A 10.7 kg drone rests by its belly on a display stand, and this is the rear of its two supports; 100 are needed a year. Take the arm's top face as zero, at the support's centre: the arm is 60 mm wide and 8 mm thick, ends 18 mm behind that point, has the edge of a screw head 35 mm ahead of it, and offers two 8.4 mm through holes 20 mm to either side. The painted belly lies 5.7 mm up at the middle and about 9 mm up at 45 mm to either side, needs 2.5 mm of felt under it, and has a lined slot 16.5 mm wide and 22 mm long fore and aft, by which the support must catch an aircraft lowered 6 mm off line, then hold it against 15 N down and 60 N sideways.

The support has to match a doubly curved belly, find a slot and sit on two holes. Powder-printed PA12 makes all three in one piece without a tool, and paint finishes it.

The cradle is 90 x 36 mm and stops flush with the arm's end. Its top is the belly's surface lowered by the felt's 2.5 mm, which leaves about 3 mm at the middle and 6.5 mm at the sides.

A 16 mm peg stands in the centre, with 0.5 mm of play across the slot. It is cylindrical for 10 mm, so about 4 mm of full diameter enters the belly. A cone then narrows to 4 mm over the next 9 mm. Its tip, 2 mm in radius, still meets a slot of 8.25 mm half-width from 6 mm aside. The 60 N puts only 0.3 MPa of shear on the peg.

Two 8 mm dowels reach 7 mm into the arm, with coned ends, so they locate the piece for bonding and stay inside the arm's thickness.

The model, in CadQuery:

```python
"""Rear bolster. Its coned peg finds a slot in the belly from 6 aside, and keeps the aircraft from turning.
Drawn in the aircraft's axes, y aft and z up: the arm's top face at the support's centre is at (0, 112, -77)."""

import functools
import math
import cadquery as cq

EDGE = 0.8  # half the trailing edge's thickness
LEAN = 0.03  # draft at the leading edge
STATIONS = (0, 0.15, 0.35, 0.55, 0.75, 0.9, 1)
BODY_ROWS = [
    (0, -595, 570, 29.5, 75, 95, 78, 42, 37, 66, 70, 71, 64.5),
    (30, -584, 540, 28, 73, 93.5, 77.5, 40.5, 36, 64.5, 69.5, 69.5, 60),
    (58, -549, 420, 22.5, 64.5, 86, 75, 47, 31.5, 59.5, 66, 66, 58.5),
    (80, -507, 358, 18.5, 54, 73, 63, 39.5, 27, 52.5, 58.5, 56.5, 48.5),
    (102, -469, 310, 14.5, 41, 55, 47, 27.5, 22, 42.5, 47, 42.5, 34),
    (130, -429, 251, 11, 30, 41, 35.5, 19.5, 17, 32.5, 34.5, 29.5, 21.5),
    (170, -376, 185, 9.5, 23.5, 33, 29.5, 13.5, 13, 25.5, 25.5, 20, 15.5),
    (225, -313, 127, 8, 19, 27.5, 24.5, 11, 10, 20.5, 20.5, 15.5, 11.5),
    (290, -256, 90, 7.5, 17, 23.5, 20.5, 9.5, 7.5, 16.5, 17, 13, 9.5),
]
ARM = (60, 388, 8)
ARM_Z = -85
BOLSTER = (90, 36)
BOLSTER_YS = (-239, 112)
DOWEL_X = 20
DOWEL_D = 8
FELT = 2.5
PEG_TIP = 4
REAR_PEG = (16, -67, -58)


def steps(a, b, n):
    return [a + (b - a) * k / n for k in range(n + 1)]


def fair(rows, t):
    """The row at t of the smooth curve that the rows control."""
    i = min(int(t), len(rows) - 4)
    f = t - i
    weights = ((1 - f) ** 3, 3 * f**3 - 6 * f * f + 4, -3 * f**3 + 3 * f * f + 3 * f + 1, f**3)
    return [sum(w * v for w, v in zip(weights, column)) / 6 for column in zip(*rows[i:i + 4])]


def solve(f, low, high):
    """Where the rising function f passes zero."""
    for _ in range(32):
        mid = (low + high) / 2
        low, high = (mid, high) if f(mid) < 0 else (low, mid)
    return mid


ROWS = [(-BODY_ROWS[1][0], *BODY_ROWS[1][1:]), *BODY_ROWS]


@functools.cache
def row(x):
    return fair(ROWS, solve(lambda t: fair(ROWS, t)[0] - abs(x), 0, len(ROWS) - 3))


def surface(x, s):
    """y and the underside's distance from the chord plane at the root s of the chord."""
    _, front, rear, *offsets = row(x)
    heights = (0, *offsets[5:], EDGE)
    z = sum(h * math.prod((s - b) / (a - b) for b in STATIONS if b != a) for a, h in zip(STATIONS, heights))
    return front + (rear - front) * s * (s + LEAN) / (1 + LEAN), z


def skin(x, s, depth):
    """y and z of the point that lies depth under the outside."""
    y, z = surface(x, s)
    ys, zs = (a - b for a, b in zip(surface(x, s + 1e-4), surface(x, s - 1e-4)))
    yx, zx = (a - b for a, b in zip(surface(x + 0.5, s), surface(x - 0.5, s)))
    run = math.hypot(ys, zs)
    inward = depth * math.hypot(1, (yx * zs - zx * ys) / run) / run
    return y + zs * inward, ys * inward - z


def belly(depth):
    """All that lies depth or more inside the belly's skin, to a little past the chord plane."""
    x1 = BOLSTER[0] / 2 + 14 - depth
    floor = 10 + depth
    sections = []
    for x in steps(-x1, x1, round(2 * x1 / 14)):
        points = [skin(x, s, depth) for s in steps(0.45, 0.95, 11)]
        section = (
            cq.Workplane("YZ", origin=(x, 0, 0))
            .spline(points, parameters=list(range(len(points))))
            .lineTo(points[-1][0] + 2 + depth, floor)
            .lineTo(points[0][0] - 2 - depth, floor)
            .close()
        )
        sections.append(section.val())
    return cq.Workplane(obj=cq.Solid.makeLoft(sections))


ARM_TOP = ARM_Z + ARM[2]


def bolster(y):
    """A cradle shaped to the belly"""
    cradle = (
        cq.Workplane("XY", origin=(0, y, ARM_TOP))
        .rect(*BOLSTER)
        .extrude(30)
        .edges("|Z")
        .fillet(5)
        .cut(belly(-FELT))
    )
    dowels = (
        cq.Workplane("XY", origin=(0, y, ARM_TOP))
        .pushPoints([(-DOWEL_X, 0), (DOWEL_X, 0)])
        .circle(DOWEL_D / 2)
        .extrude(1 - ARM[2])
        .faces("<Z")
        .edges()
        .chamfer(1)
    )
    return cradle.union(dowels)


(d, shoulder, tip), y = REAR_PEG, BOLSTER_YS[1]
peg = (
    cq.Workplane("XZ", origin=(0, y, 0))
    .polyline([(0, ARM_TOP), (d / 2, ARM_TOP), (d / 2, shoulder), (PEG_TIP / 2, tip), (0, tip)])
    .close()
    .revolve(360, (0, 0), (0, 1))
)

result = bolster(y).union(peg)
```
